Needed: a support for a terminal box and a sensor socket, on a shelf behind a bench machine. 60 a year.

Measure heights from the box's middle, sideways from its centre line, and depth rearward from the face that its floor rests on.

- The box stands upright, 80 high and 75 wide. Two M4 screws hold its floor, at height 26, side +31.5, and at height −26, side −31.5. An M4 earth screw goes in at 28, −23. All are driven from the lid's side; a spanner hardly reaches behind.
- The shelf's top is at −46.6. It reaches from −60.5 to +37.5 sideways and 9.7 rearward. It is of stainless steel 304 and carries the part for good.
- An M12 panel socket with a moulded lead must point down beside the box, 22 deep and at −49.5 sideways. Fingers must reach its plug's nut above the box.
- The socket goes in with its lead on.
- Plugging pushes with up to 50 N.

The box needs an upright wall and the socket a level one, so one folded sheet does both. I choose 304 of 3.04 mm: it welds to the shelf and holds four turns of M4, so the three screws need no nuts behind.

The upright covers the shelf's full 98 mm at its foot. At one side a neck 22 wide rises past the box's top and folds rearward into a ledge, whose top is at 70. The box ends at 40, so the plug's nut hangs in the free 27 mm between.

The ledge is 34 deep, with a slot 12.2 wide that is open at its rear edge. The socket slides in sideways, since its moulded lead can't be threaded through a hole.

A push of 50 N acts 23.5 from the neck's middle: 1,175 / (22 × 3.04² / 6) = 35 MPa. The blank is laser-cut and bent once; the threads are cut afterwards in a jig.

CAD program (OpenSCAD, mm):

```openscad
// Terminal bracket.

$fn = 96;

SHEET = 1.9;
THICK = 3.04;
FLAT = 6.35;
PLATE = 9.53;
DECK_Z = 105;
FRAME_Z = DECK_Z - SHEET - PLATE;
CELL_H = 40;
CELL_Z = FRAME_Z - THICK - CELL_H;
TUBE = 25.4;
BASE_TOP = CELL_Z - THICK;
BASE_Z = BASE_TOP - TUBE;
SHELF_Y = 45;
SHELF_W = 98;
BOX_WELL_IN = 6;
BOX_ENTRY = 12.2;
// the box stands upright behind the deck: lid to the rear, glands on top
TERMINAL_AT = [-305, 56.5, 75];
TERMINAL_BOX = [80, 75, 57];
TERMINAL_WELL_X = 26;
// the ledge holds the sensor socket where fingers reach its plug's nut over the box
LEDGE_X = 70;
LEDGE_W = 22;
LEDGE_L = 34;
SENSOR_SOCKET_Z = 22;
EARTH_AT = [28, -23];
TERMINAL_WELLS = [for (side = [-1, 1]) [side * TERMINAL_WELL_X, side * (TERMINAL_BOX[1] / 2 - BOX_WELL_IN)]];
TERMINAL_HOLES = concat(TERMINAL_WELLS, [EARTH_AT]);
eps = 0.01;

// Points of a quarter turn about [x, y], from angle a to angle b.
function arc(x, y, r, a, b) =
    let (n = $fn / 4)
    [for (i = [0 : n]) let (t = a + (b - a) * i / n) [x + r * cos(t), y + r * sin(t)]];

// A square bend of inside radius t: it leaves a top face at the origin toward +x and turns down.
// Its ends run eps into the sheets that it joins.
module fold(width, t) {
    rotate([90, 0, 0])
        linear_extrude(width, center = true)
            polygon(concat(
                [[-eps, 0]],
                arc(0, -2 * t, 2 * t, 90, 0),
                [[2 * t, -2 * t - eps], [t, -2 * t - eps]],
                arc(0, -2 * t, t, 0, 90),
                [[-eps, -t]]
            ));
}

LEDGE_Y = SHELF_Y - SHELF_W / 2 + LEDGE_W / 2 - TERMINAL_AT[1];

// The upright behind the box: x runs up from the box's middle.
module terminal_bracket_face() {
    foot = BASE_Z + FLAT - TERMINAL_AT[2];
    top = TERMINAL_BOX[0] / 2;
    side = TERMINAL_BOX[1] / 2;
    near = LEDGE_Y - LEDGE_W / 2;
    root = LEDGE_X - 2 * THICK;
    polygon(concat(
        [[foot, near], [root, near], [root, near + LEDGE_W]],
        arc(top + 2, near + LEDGE_W + 2, 2, 270, 180),
        arc(top - 4, side - 4, 4, 0, 90),
        [[foot, side]]
    ));
}

// The ledge: x runs out from the upright, and the socket slides into its slot with the lead on.
module terminal_bracket_ledge() {
    translate([0, LEDGE_Y])
        difference() {
            polygon(concat(
                [[THICK, -LEDGE_W / 2]],
                arc(LEDGE_L - 2, -LEDGE_W / 2 + 2, 2, -90, 0),
                arc(LEDGE_L - 2, LEDGE_W / 2 - 2, 2, 0, 90),
                [[THICK, LEDGE_W / 2]]
            ));
            hull()
                for (side = [-1, 1])
                    translate([LEDGE_L + side * (LEDGE_L - SENSOR_SOCKET_Z), 0])
                        circle(d = BOX_ENTRY);
        }
}

difference() {
    union() {
        translate([0, 0, -THICK])
            linear_extrude(THICK)
                terminal_bracket_face();
        translate([LEDGE_X - 2 * THICK, LEDGE_Y, -THICK])
            rotate([180, 0, 0])
                fold(LEDGE_W, THICK);
        translate([LEDGE_X, 0, 0])
            rotate([0, -90, 0])
                linear_extrude(THICK)
                    terminal_bracket_ledge();
    }
    for (p = TERMINAL_HOLES)
        translate([p[0], p[1], -THICK - eps])
            cylinder(r = 2, h = THICK + 2 * eps); // M4
}
```
